A transformer core's limbs are stacks of loose steel strips, 0.27 thick. We need a band that holds such a stack together for good. Four go on each of three limbs, 180 apart, so 3,600 a year.

The limb's section is stepped and symmetrical. Its packets measure, in width by total stack: 140 × 200, 130 × 228, 120 × 242, 110 × 250, 95 × 260, 80 × 264 and 60 × 268.

A coil tube, 148 × 276 inside, slides over the banded limb. Wedges are then driven in between bands and tube, three on each long side, 60 wide each; they need at least 3 mm. In a short circuit the coil presses inward through them with about 300 kN on each long side of the limb.

The limb's magnetic flux induces 12.8 V in any closed turn round it. The band lies in oil of up to 100 °C and can't be reached again.

A closed metal strap would be a shorted turn with 12.8 V in it, and would burn. The band is therefore glass tape, wound tight round the finished stack and cured in place. Wound on the limb itself, it needs no buckle and fits each stack as it comes out.

It runs straight from corner to corner of the steps. All seven packets' corners lie on a convex outline, so each packet is touched and held.

The tube leaves 4 mm on each side of the limb. At 0.5 mm thick, the band leaves 3.5 mm for the wedges.

The width is 30 mm. If the wedges bear on the bands alone, 300 kN comes down on four bands under three 60 mm wedges: 300,000 / (4 × 30 × 180) = 14 MPa, straight through the tape and into the steel. Cured glass tape bears that easily.

CAD program (FreeCAD, mm):

```python
"""Limb band."""

import FreeCAD as App
import Part
from FreeCAD import Vector

PACKETS = [(140, 100), (130, 114), (120, 121), (110, 125), (95, 130), (80, 132), (60, 134)]  # strip width, half stack
BAND_W = 30
BAND_T = 0.5


def band(corners, thickness):
    """Glass tape, wound tight over those corners and cured."""
    points = [Vector(x, y, -BAND_W / 2) for x, y in corners]
    inside = Part.Face(Part.makePolygon(points + points[:1]))
    outside = inside.makeOffset2D(thickness, join=2)  # sharp corners
    along = Vector(0, 0, BAND_W)
    return outside.extrude(along).cut(inside.extrude(along))


quarter = [(width / 2, half_stack) for width, half_stack in PACKETS]

result = band([(i * x, j * y) for i, j in ((1, 1), (-1, 1), (-1, -1), (1, -1)) for x, y in quarter[::i * j]], BAND_T)
Part.show(result)
```
